This piece is the filling mouth of a laboratory funnel. Chemists pour through it, then close it with a standard taper 24/40 stopper: 24 mm at the mouth, 20 mm at 40 mm deep, 1:10 on diameter. The stopper is greased and pushed in with up to 20 N, and must seal against vacuum. A joint clip has to hook under the mouth to hold it.

Measured from the lower end, the piece sits on a borosilicate 3.3 vessel neck at 0, 26 mm outside and 20 mm bore. The connection is permanent, and liquid must run past it without a ledge. Solvents, hydrochloric acid and 121 °C steam all reach it. Quantity: 400 a year.

The vessel's neck is borosilicate 3.3, so I use the same glass and fuse the two. Heavy tube is tooled to the taper on the glass lathe. The seat is ground only after the fused frame is annealed, because heat would distort a finished taper.

The lower end copies the neck, 26 mm outside and 20 mm bore, so there is no ledge. The outside widens only to 27.6 mm while the bore opens towards 24, and the wall goes from 3 mm at the base to about 2 mm under the rim. A 20 N push at a friction of 0.1 gives 20 / 0.15 = 133 N of normal force. Spread over the 2765 mm² seat that is 0.05 MPa, or about 0.3 MPa of hoop stress in the thinnest wall.

The mouth ends in a rounded bead, 31.4 mm across. It stiffens the edge that takes the knocks and gives the joint clip its ledge. A 0.8 mm radius inside leads the stopper in.

The model, in build123d:

```python
"""Socket."""

from build123d import *

TAPER = 1 / 20  # 1:10 on the diameter
JOINT_R, JOINT_L = 12, 40  # standard taper 24/40, cone and socket
JOINT_TIP = JOINT_R - JOINT_L * TAPER
SOCKET_R, BEAD_R = 13, 15.7
SOCKET = [(SOCKET_R, 0), (13.8, 35, 1), (BEAD_R, 36, 2), (BEAD_R, JOINT_L, 2)]
SOCKET_SEAT = [(JOINT_TIP, 0), (JOINT_R, JOINT_L, 0.8)]
outline = SOCKET + SOCKET_SEAT[::-1]
plane = Plane.XY

with BuildPart() as part:
    with BuildSketch(Plane.YZ) as section:
        Polygon(*[point[:2] for point in outline], align=None)
        for r, z, radius in [point for point in outline if len(point) == 3]:
            fillet(section.vertices().sort_by_distance((r, z, 0))[0], radius)
    revolve(axis=Axis.Z)

result = plane.location * part.part
```
